One motor raises an AGV's load on four screws that must turn exactly together. A central idler gear links them. Heights are from the bearing's lower face.

- Four screw gears: module 2.5, 44 teeth, 20 mm wide, axes 180 mm from the centre, their lower faces at height 0.
- Motor pinion: 22 teeth, axis 152.5 mm from the centre, wider than the screw gears on both sides.
- The idler turns on a 50 x 80 x 16 mm ball bearing on a fixed stub. A 57 mm cap on the stub lies over the bearing's inner ring.
- A thin ring with three M5 screws on a 96 mm circle holds the bearing in from below.
- Tooth load from the pinion: 1.75 kN, at about 33 rpm, only while lifting or lowering.
- Greased, indoors. 200 a year.

With a centre distance of 180 mm and 44 teeth on the screw gears, the idler has 100 teeth and a pitch circle of 250 mm. A blank that large is best cut by laser from plate. The 19.05 mm plate thickness becomes the face width, which lies wholly within the mating gears.

At 1.75 kN the tooth roots see about 83 MPa, so plain C45 is enough without hardening. The teeth are hobbed after the bore is turned.

The 80 mm seat is 16 mm deep and ends at a lip with a 72 mm hole. The lip stops the bearing and clears the cap. Three M5 threads underneath take the retaining ring.

Six 52 mm windows take out 1.9 kg. They leave 12 mm of rim under the teeth, about five modules, and spokes of 31 mm. The finished gear is blackened.

The model, in CadQuery:

```python
"""Ring gear."""

import math
import cadquery as cq

GEAR_T = 19.05
LEAD_IN = 0.5
LIFT_MODULE = 2.5
RING_TEETH = 100
BACKLASH = 0.15
STUB_BEARING_D = 80
STUB_BEARING_W = 16
RETAINER_CIRCLE = 96


def gear_outline(module, teeth):
    """Involute teeth at 20 degrees, the first on +x."""
    pitch_r, pressure = module * teeth / 2, math.radians(20)
    base_r, root_r, tip_r = pitch_r * math.cos(pressure), pitch_r - 1.25 * module, pitch_r + module
    involute = lambda a: math.tan(a) - a
    half = lambda r: (math.pi * module - BACKLASH) / (4 * pitch_r) + involute(pressure) - involute(math.acos(base_r / r))
    at = lambda r, a: (r * math.cos(a), r * math.sin(a))
    step = 2 * math.pi / teeth
    radii = [root_r + (tip_r - root_r) * f for f in (0, 0.1, 0.3, 0.6, 1)]
    outline = cq.Workplane("XY").moveTo(*at(root_r, -half(root_r)))
    for k in range(teeth):
        mid = k * step
        rising = [at(r, mid - half(r)) for r in radii]
        falling = [at(r, mid + half(r)) for r in reversed(radii)]
        outline = (
            outline.spline(rising[1:], includeCurrent=True)
            .threePointArc(at(tip_r, mid), falling[0])
            .spline(falling[1:], includeCurrent=True)
            .threePointArc(at(root_r, mid + step / 2), at(root_r, mid + step - half(root_r)))
        )
    return outline.close()


RING_WINDOWS = (6, 167, 52)  # count, circle diameter and hole diameter
RING_BORE = [(STUB_BEARING_D / 2 + r, z) for r, z in ((LEAD_IN, 0), (0, LEAD_IN), (0, STUB_BEARING_W), (-4, STUB_BEARING_W), (-4, GEAR_T))]

bore = (
    cq.Workplane("XZ")
    .polyline([(0, 0), *RING_BORE, (0, GEAR_T)])
    .close()
    .revolve(360, (0, 0), (0, 1))
)

count, circle, diameter = RING_WINDOWS

result = (
    gear_outline(LIFT_MODULE, RING_TEETH)
    .extrude(GEAR_T)
    .cut(bore)
    .faces(">Z")
    .workplane(origin=(0, 0, 0))
    .polarArray(circle / 2, 0, 360, count)
    .hole(diameter)
    .faces(">Z")
    .workplane(origin=(0, 0, 0))
    .polarArray(RETAINER_CIRCLE / 2, 30, 360, 3)
    .hole(5)
)
```
